Eight guide rollers on each truck's lift mast take the fore-and-aft forces, but nothing yet takes the sideways ones. Add a sliding pad at the end of each roller's stub.

Measure from the stub's end face. The stub is 35 mm in diameter, with an M6 thread in its end. The roller's inner ring, 35 × 52 mm, ends level with that face and needs something to hold it on. The turning outer ring, bored 52.1 mm, stands up to 4 mm further out and must not be touched. The track, a greased rolled-steel face, lies 6 mm out. A peelable shim, 1 mm thick at first, goes under the pad to set 0.3 mm of play.

A pallet placed 100 mm off centre can press one pad with 2.9 kN while it slides at up to 85 mm/s. That makes 1,600 pads a year.

The pad slides on bare rolled steel with only grease between, so I make it of phosphor bronze, which wears in place of the track.

A diameter of 46 mm overlaps the roller's inner ring and so holds it on, yet stays 3 mm clear of the turning outer ring. The thickness is 4.7 mm. With the 1 mm shim and 0.3 mm of play, that fills the 6 mm, and the pad stands at least 1.7 mm proud of the outer ring.

A countersunk M6 hole in the middle keeps the screw's head about 0.5 mm below the face. That is the wear allowance before steel meets steel. A 1 mm chamfer round the rim helps the pad ride over steps and draws grease in.

The remaining face is about 1,360 mm², so 2.9 kN gives 2.1 MPa. The pad is turned from bar and countersunk.

CAD program (build123d, mm):

```python
"""Thrust pad. Its back lies on z = 0, which is the shim's outer face, at first 1 mm out from the stub's end face; +Z points to the track."""

from build123d import *

PAD_T = 4.7
CLEARANCE = {3: 3.4, 4: 4.5, 5: 5.5, 6: 6.6, 8: 9, 10: 11, 12: 13.5, 16: 17.5}


def outline(corners, plane=Plane.XY):
    """A face through corners (u, v) or (u, v, radius)."""
    with BuildSketch() as face:
        with BuildLine():
            Polyline(*[c[:2] for c in corners], close=True)
        make_face()
        for u, v, radius in (c for c in corners if len(c) == 3):
            fillet(face.vertices().sort_by_distance((u, v, 0))[0], radius)
    return plane * face.sketch


def turn(profile):
    """Revolves a half section (radius, z) about Z."""
    revolve(outline(profile, Plane.XZ), Axis.Z)


PAD_D = 46
PAD_SINK = 14.4

r = CLEARANCE[6] / 2
with BuildPart() as pad:
    turn([(r, 0), (PAD_D / 2, 0), (PAD_D / 2, PAD_T - 1), (PAD_D / 2 - 1, PAD_T), (PAD_SINK / 2, PAD_T), (r, PAD_T - PAD_SINK / 2 + r)])

result = pad.part
```
